- Steadies a plastic lead duct where it passes through a wall inside a servo motor, and keeps the leads from lifting out of it.
- Datum: motor axis, with x through the middle of the duct.
- Window in the wall: a curved slot 8 mm wide on a 26.3 mm radius, 24° between the centres of its round ends. The wall is at least 2.5 mm thick.
- Duct: 2.7 mm thick along x from x = 25.4, and 13.6 mm wide. Its leads lie in grooves that are open on the outer side.
- It goes on last, over a socket 3.8 mm thick and 10.6 mm wide at the duct's end.
- Vibration from 6,000 rpm; about 100 °C.
- 8,000 a year.

The piece must stretch over a socket thicker than the duct, then grip, and stay elastic at about 100 °C. Silicone does this. The shape is flat, so a steel-rule die cuts it from 2 mm sheet, which lies within the 2.5 mm wall.

The outline follows the window's curve but is 8.8 mm wide, so the 8 mm slot squeezes it by about a tenth and holds it without glue. The hole is the duct's own section, 2.7 x 13.6 mm. The squeeze closes it on the duct, and its outer edge lies across the open grooves and keeps the leads down. The band is 3.5 mm wide on the inner side and 2.6 mm at the middle of the outer side, narrowing to 1.7 mm at the duct's corners.

CAD program (CadQuery, mm):

```python
"""Duct grommet. Steadies a duct in its window, and holds the leads in their grooves."""

import math

import cadquery as cq

DUCT_X = 25.4
DUCT_W = 13.6
DUCT_T = 2.7
WINDOW_R = 26.3
WINDOW_ARC = 24
GROMMET_T, GROMMET_W = 2, 8.8  # squeezed 10% in their windows

half_arc = math.radians(WINDOW_ARC / 2)
cos_a, sin_a = math.cos(half_arc), math.sin(half_arc)
r_in = WINDOW_R - GROMMET_W / 2
r_out = WINDOW_R + GROMMET_W / 2

# middle of the round end
tip_x = WINDOW_R * cos_a - GROMMET_W / 2 * sin_a
tip_y = WINDOW_R * sin_a + GROMMET_W / 2 * cos_a

result = (
    cq.Workplane("XY")
    .moveTo(r_in * cos_a, -r_in * sin_a)
    .threePointArc((r_in, 0), (r_in * cos_a, r_in * sin_a))
    .threePointArc((tip_x, tip_y), (r_out * cos_a, r_out * sin_a))
    .threePointArc((r_out, 0), (r_out * cos_a, -r_out * sin_a))
    .threePointArc((tip_x, -tip_y), (r_in * cos_a, -r_in * sin_a))
    .close()
    .moveTo(DUCT_X + DUCT_T / 2, 0)
    .rect(DUCT_T, DUCT_W)
    .extrude(GROMMET_T)
)
```
